- Turns the hollow spindle that carries a welding torch; peak torque 12 N m, both ways, up to 600°/s.
- Datum: the upper face of the spindle bearing's inner ring, z = 0. This ring is 62 mm across, and the fixed outer ring around it must not be touched.
- Spindle: journal 50.01 mm, running on to z = 11.4, with a 40 mm bore for a cable. No keyway may weaken it.
- Pinion: module 1, 68 teeth, 20°, centre distance 70 mm, teeth from z = 1.4 to z = 10.4.
- The gear also holds the bearing's inner ring against its shoulder.
- Case: 75.5 mm bore, greased.
- Quantity: 800 a year.

With 68 teeth on the pinion and 70 mm between centres, the gear gets 72 teeth, 74 mm over the tips. That clears the case by 0.75 mm all round.

The spindle's wall is only 5 mm, so I shrink the gear on instead of keying it. The bore is 49.95 mm, 0.06 mm tight. On the hollow journal this gives about 32 MPa of pressure, which holds roughly 140 N m at a friction of 0.12, against 12 N m needed. Warming the gear by about 150 K lets it drop on.

A collar 58 mm across and 1.4 mm high stands below the teeth. It bears on the 62 mm inner ring alone and keeps the teeth off the outer one.

The blank is turned from hollow bar of 42CrMo4, tempered to 30 HRC. The bore is ground first and the teeth are finish-hobbed from it, so that pitch circle and journal share one centre. Nitriding then hardens the flanks.

CAD program (FreeCAD, mm):

```python
"""J6 gear. The brief's z = 0, the upper face of the bearing's inner ring, lies at z = -155 here."""

import math
import FreeCAD as App
import Part
from FreeCAD import Vector

Z = Vector(0, 0, 1)
BACKLASH = 0.05
SPINDLE_BEARING = (50, 80, 13, 64.3, 3.5)
J6_GEAR_TEETH = 72
J6_FACE = 9
J6_TEETH_TOP = -144.6
SPINDLE_SEAT = -155


def revolved(profile):
    """Revolves corners (radius, height) about the z axis."""
    points = [Vector(r, 0, z) for r, z in profile]
    section = Part.Face(Part.makePolygon(points + points[:1]))
    # The seam lies in a gap between two teeth
    section.rotate(Vector(), Z, 180 / J6_GEAR_TEETH)
    return section.revolve(Vector(), Z, 360)


def gear_teeth(module, teeth, start, end):
    """A prism with 20 degree involute teeth, with a tooth on x."""
    pitch, angle = module * teeth / 2, math.radians(20)
    base, root, tip = pitch * math.cos(angle), pitch - 1.25 * module, pitch + 1.1 * module

    def flank(r, side):
        rolled = math.acos(min(1, base / r))
        half = (math.pi / 2 - BACKLASH) / teeth + math.tan(angle) - angle - math.tan(rolled) + rolled
        return Vector(r * math.cos(half), side * r * math.sin(half), start)

    low = max(base, root + 0.1)
    next_root = App.Rotation(Z, 360 / teeth).multVec(flank(root, -1))
    tooth = [
        Part.makeLine(flank(root, -1), flank(low, -1)),
        Part.Arc(flank(low, -1), flank(pitch, -1), flank(tip, -1)).toShape(),
        Part.makeLine(flank(tip, -1), flank(tip, 1)),
        Part.Arc(flank(tip, 1), flank(pitch, 1), flank(low, 1)).toShape(),
        Part.makeLine(flank(low, 1), flank(root, 1)),
        Part.makeLine(flank(root, 1), next_root),
    ]
    rim = Part.Wire([edge.rotated(Vector(), Z, 360 * k / teeth) for k in range(teeth) for edge in tooth])
    return Part.Face(rim).extrude(Vector(0, 0, end - start))


J6_GEAR_BORE = SPINDLE_BEARING[0] - 0.05  # shrunk on, 0.06 tight

bore, hub, tip = J6_GEAR_BORE / 2, 58 / 2, (J6_GEAR_TEETH + 2) / 2
step = J6_TEETH_TOP - J6_FACE
bevel = 0.5
J6_GEAR = [
    (bore, SPINDLE_SEAT + bevel),
    (bore + bevel, SPINDLE_SEAT),
    (hub - bevel, SPINDLE_SEAT),
    (hub, SPINDLE_SEAT + bevel),
    (hub, step),
    (tip - bevel, step),
    (tip, step + bevel),
    (tip, J6_TEETH_TOP - bevel),
    (tip - bevel, J6_TEETH_TOP),
    (bore + bevel, J6_TEETH_TOP),
    (bore, J6_TEETH_TOP - bevel),
]

gear = revolved(J6_GEAR).common(gear_teeth(1, J6_GEAR_TEETH, SPINDLE_SEAT - 1, J6_TEETH_TOP + 1))

result = gear
Part.show(result)
```
